In the nose of an aircraft that hovers nose up, the flight controller must lie level in hover. Design its support, which stands at the front end of the battery tray. Positions are from the body axis.

1. Tray: its front edge ends in two tabs, 10 mm wide, 3 mm thick and 3 mm long, centred 11 mm either side and 32.5 mm below the axis.
2. Flight controller: on four M3 rubber dampers at the corners of a 30.5 mm square, ahead of the part.
3. Satellite receiver: on a deck further forward, carried by two M3 spacers 23.5 mm above and below the axis.
4. Leads pass aft on both sides, and two 4 mm air hoses on one of them, up to 34 mm from the axis. They must not chafe on the dampers.
5. Nose fairing: inside radius 43.5 mm here. It is pulled off forwards.
6. Load: 0.1 kg at 22 m/s², about 2 N.
7. Radio and compass work close by.
8. 50 a year.

A plate square to the body axis is level when the nose points up, so the controller needs no bracket of its own. With a compass and receivers close by I avoid metal and rout a disc from 3 mm phenolic laminate. Two newtons ask nothing of it.

The disc has a radius of 41.5 mm, 2 mm inside the fairing, so the fairing can be drawn off without touching it. Two slots, 3.2 mm wide, take the tray's tabs, whose ends then lie flush with the plate's front face. Glue does the rest.

Four 3.4 mm holes carry the dampers and two more the deck's spacers, all screwed from behind. On each side a notch 26 mm high reaches in to 27.5 mm from the axis. Leads pass there, and can be laid in from the side with their plugs on. A 26 mm hole in the middle takes out about 2 g and keeps nearly 7 mm of laminate to the damper holes.

The model, in CadQuery:

```python
"""Avionics plate."""

import cadquery as cq

SLIP = 0.2  # play of printed and routed fits
M3_CLEAR = 3.4
SHEET = 3
SLOT = SHEET + SLIP
PACK = (49, 62, 158)
TRAY_TOP = -PACK[1] / 2
TRAY_TABS = ((-11, 10), (11, 10))
AVIONICS_R = 41.5
FC_PITCH = 30.5
FC_HOLES = tuple((x * FC_PITCH / 2, y * FC_PITCH / 2) for x in (-1, 1) for y in (-1, 1))
DECK_HOLES = ((0, 23.5), (0, -23.5))


# for leads and hoses
windows = (
    cq.Workplane("XY")
    .pushPoints([(side * AVIONICS_R, 0) for side in (-1, 1)])
    .rect(28, 26)
    .extrude(SHEET)
    .edges("|Z")
    .fillet(4.0)
)

plate = (
    cq.Workplane("XY")
    .circle(AVIONICS_R)
    .extrude(SHEET)
    .faces(">Z")
    .workplane(origin=(0, 0, SHEET))
    .pushPoints([*FC_HOLES, *DECK_HOLES])
    .hole(M3_CLEAR)
    .cut(windows)
    .faces(">Z")
    .workplane(origin=(0, 0, SHEET))
    .hole(26)
)

for x, width in TRAY_TABS:
    slot = (
        cq.Workplane("XY")
        .center(x, TRAY_TOP - SHEET / 2)
        .slot2D(width + SLOT, SLOT)
        .extrude(SHEET)
    )
    plate = plate.cut(slot)

result = plate
```
